On a wheel drive's axle, a gear and a ball bearing stand 4 mm apart, and something has to keep them so. The axle is ground to 17.005 mm there. The gear's flat end is far larger than the axle. The bearing's inner ring turns with the axle and measures 21.4 mm across; the shield just outside it stands still and must not be touched.

The part is slipped on by hand over the axle's end before the bearing is pressed on. It turns with the axle at 57 rpm and carries no torque. If the wheel's rollers jam while it is dragged sideways, it may see 400 N along the axle. It cannot be reached for cleaning, and the surroundings are dusty and sometimes damp in storage.

A plain ring does this. Its outside is 21 mm, 0.2 mm a side inside the edge of the bearing's inner ring, so it cannot rub on the shield. The bore is 17.1 mm, which slides freely over the ground axle and still keeps the ring central.

With 0.4 mm chamfers on all corners, the end faces have about 69 mm² left. At 400 N that is 6 MPa, so strength does not choose the material. I take 303 stainless because the ring cannot be reached once it is in and should not rust to the axle, and because it turns easily.

The length is the one size that matters: too long, and the bearing stands off its place. So the ring is turned, reamed and parted off a little long, then faced to 4 mm.

The part in CadQuery (millimetres):

```python
"""Axle spacer."""

import cadquery as cq

LEAD_IN = 0.4
AXLE_BEARING = (17, 30, 7, 32.5, 1.5)
OUTER_X = 76
FINAL_GEAR_X = 37
FINAL_GEAR_FACE = 15
FINAL_HUB_LENGTH = 13
AXLE_SPACER = 21
FINAL_GEAR_END = FINAL_GEAR_X + FINAL_HUB_LENGTH + FINAL_GEAR_FACE
AXLE_SEAT = AXLE_BEARING[0]

AXLE_JOURNAL_X = OUTER_X - AXLE_BEARING[2]
SPACER_PLAY = 0.1

spacer = (
    cq.Workplane("XY")
    .circle(AXLE_SPACER / 2)
    .circle((AXLE_SEAT + SPACER_PLAY) / 2)
    .extrude(AXLE_JOURNAL_X - FINAL_GEAR_END)
    .faces("|Z")
    .edges()
    .chamfer(LEAD_IN)
)

result = spacer
```
